Zero is the centre of the ball when shut; plus points away from its seat.

- The part passes a spring's force to a relief valve's 4 mm pilot ball and keeps the ball central.
- Guiding tube: 5.5 mm bore, 8 mm outside, ending at +7.4. At least 5 mm of guidance is wanted.
- Spring: 8 mm outside, 5 mm inside. Its lower end must stand at +9.6, which sets the valve's pressure.
- A pocket of 8.5 mm bore surrounds the spring and its lower end.
- Force: 23 to 113 N. The ball lifts about 0.5 mm and may chatter.
- Oil in the spring's room must drain past the part into the tube.
- Mineral oil with fine dirt.
- 1,000 pieces a year.

Small, fast movements under 113 N wear a soft part, so this one is turned from 16MnCr5, case-hardened, and ground on the shank.

The shank is 5.42 mm, which leaves 0.08 mm of play, and runs about 6 mm deep in the tube. A conical socket 1.1 mm deep centres the ball. It is turned in the same holding as the shank and the stem, and the guide is held by that stem for grinding, so socket and shank share an axis to well within the play.

Two flats, 4.8 mm apart, open a 0.35 mm gap on each side for the drain. They stop below the flange, which stays fully round and gives the spring an even seat. The flange is 8 mm wide and clears the tube by about 0.7 mm, so the ball always seats first. Above it a 4.8 mm stem, 3.6 mm long, keeps the spring central.

CAD program (build123d, mm):

```python
"""Ball guide. z = 0 is its lower end, 1.23 mm above the centre of the shut ball; +z points away from the seat."""

import math
from build123d import *

def taper(length, angle):
    """Change of diameter along a cone."""
    return 2 * length * math.tan(math.radians(angle))


SOCKET_DEPTH = 1.1
SOCKET_ANGLE = 59
GUIDE_D, GUIDE_AF, GUIDE_FLANGE_D, GUIDE_FLANGE, GUIDE_STEM_D, GUIDE_LENGTH = 5.42, 4.8, 8, (6.8, 8.4), 4.8, 12
GUIDE_OUT = [(GUIDE_D - 0.4, 0), (GUIDE_D, 0.2), (GUIDE_D, GUIDE_FLANGE[0]), (GUIDE_FLANGE_D, GUIDE_FLANGE[0]), (GUIDE_FLANGE_D, GUIDE_FLANGE[1]),
             (GUIDE_STEM_D, GUIDE_FLANGE[1]), (GUIDE_STEM_D, GUIDE_LENGTH - 0.5), (GUIDE_STEM_D - 1, GUIDE_LENGTH)]
GUIDE_IN = [(taper(SOCKET_DEPTH, SOCKET_ANGLE), 0), (0, SOCKET_DEPTH), (0, GUIDE_LENGTH)]
UP = (Align.CENTER, Align.CENTER, Align.MIN)


def section(outside, inside=None):
    """The half section of a turned piece, to revolve about z."""
    inside = inside or [(0, outside[0][1]), (0, outside[-1][1])]
    with BuildSketch(Plane.XZ) as sketch:
        Polygon(*[(d / 2, z) for d, z in outside + inside[::-1]], align=None)
    return sketch.sketch


def radial(radius, z, angle=0):
    """A place on a round piece, facing outward."""
    return Rot(0, 0, angle) * Pos(radius, 0, z) * Rot(0, 90, 0)


with BuildPart() as guide:
    revolve(section(GUIDE_OUT, GUIDE_IN))
    with Locations(*[radial(GUIDE_AF / 2, 0, angle) for angle in (0, 180)]):
        Box(2 * GUIDE_FLANGE[0], GUIDE_D, GUIDE_D, align=UP, mode=Mode.SUBTRACT)

result = guide.part
```
